The front of a clean bench closes with two hinged transparent leaves. This is the upper one. Sizes are from the top hinges' axis and the centre line.
- It swings between posts 800 mm apart.
- The lower leaf's hinge axis is 262 mm down. That leaf weighs 1.1 kg with its fittings and folds up against this one.
- All hinges take M5 screws at x = ±325 and ±355, in rows 15 and 247 mm down.
- Two catch discs on M4 studs sit at x = ±383, 74 mm down.
- Shut, it leans on rubber stops that reach 8 mm in from the posts, 250 mm down.
- By hand, the folded pair is raised to horizontal and beyond.
- It must block 254 nm lamp light, survive being dropped shut, and stand soapy water.

It has to be clear, light and hard to break, and to stop short-wave UV. Acrylic does all four, and 5 mm sheet makes a leaf of 1.2 kg.

The folded pair is heaviest to hold when level: 12 N at 131 mm and 11 N at 160 mm, with the middle hinges about 3.6 Nm. The top hinges turn freely, so the hand bears that moment, with 14 N at the lower edge. The two hinges carry the other 10 N, 15 mm from their screws. On the 38 mm of material left between a hinge's edges and holes that is about 0.5 MPa, very little for acrylic.

The drop is harder. Let go near upright, the pair falls by twice its lever and lands on the stops with about 7 J. Taken up as bending of both leaves, that is roughly 20 MPa near the lower edge and perhaps 40 MPa at the holes, against about 70 MPa for acrylic.

The stops are the weak spot. A bow of 60 mm draws each side of the leaf in by 6 mm, which is all that it laps them, and bending both leaves that far takes up only about 3 J. So the dropped pair can slip past the stops into the bench, and as drawn this need is missed. For 7 J each side comes in by about 14 mm, so the stops must reach 20 mm in from the posts, on longer screws. That still clears the hinge screws' washers. A drop from near upright must then prove it.

The leaf is 796 mm wide, 2 mm clear of each post, and still laps the stops by 6 mm. It is 260 mm high, 1 mm short of both hinge axes.

Acrylic cracks from tight holes, so M5 screws get 6 mm and M4 studs 5 mm, all with at least 11 mm of material to the edge. I rout the outline and holes, because a laser would leave heat stress that later crazes.

The part in OpenSCAD (millimetres):

```openscad
// Upper leaf.

$fn = 96;

TUBE = 30;
WIDTH = 860;
INNER = WIDTH - 2 * TUBE;
LEAF_W = INNER - 4;
LEAF_T = 5;
UPPER_H = 262;
LOWER_H = 203;
LEAF_GAP = 1;
HINGE_HOLES = 30;
X_HINGES = [-340, 340];
X_MAGNETS = [-383, 383];
MAGNET_AT = LOWER_H - 15;
CORNER_R = 2;

// Round holes in the sketch.
module holes(d, places) {
    for (p = places) translate(p) circle(d = d);
}

HINGE_XS = [for (x = X_HINGES, s = [-1, 1]) x + s * HINGE_HOLES / 2];
bottom = UPPER_H - LEAF_GAP;
hinge_rows = [HINGE_HOLES / 2, UPPER_H - HINGE_HOLES / 2];
magnet_row = UPPER_H - MAGNET_AT;

linear_extrude(LEAF_T)
    difference() {
        translate([0, -(bottom + LEAF_GAP) / 2])
            offset(r = CORNER_R) offset(delta = -CORNER_R)
                square([LEAF_W, bottom - LEAF_GAP], center = true);
        holes(6, [for (x = HINGE_XS, y = hinge_rows) [x, -y]]);
        holes(5, [for (x = X_MAGNETS) [x, -magnet_row]]);
    }
```
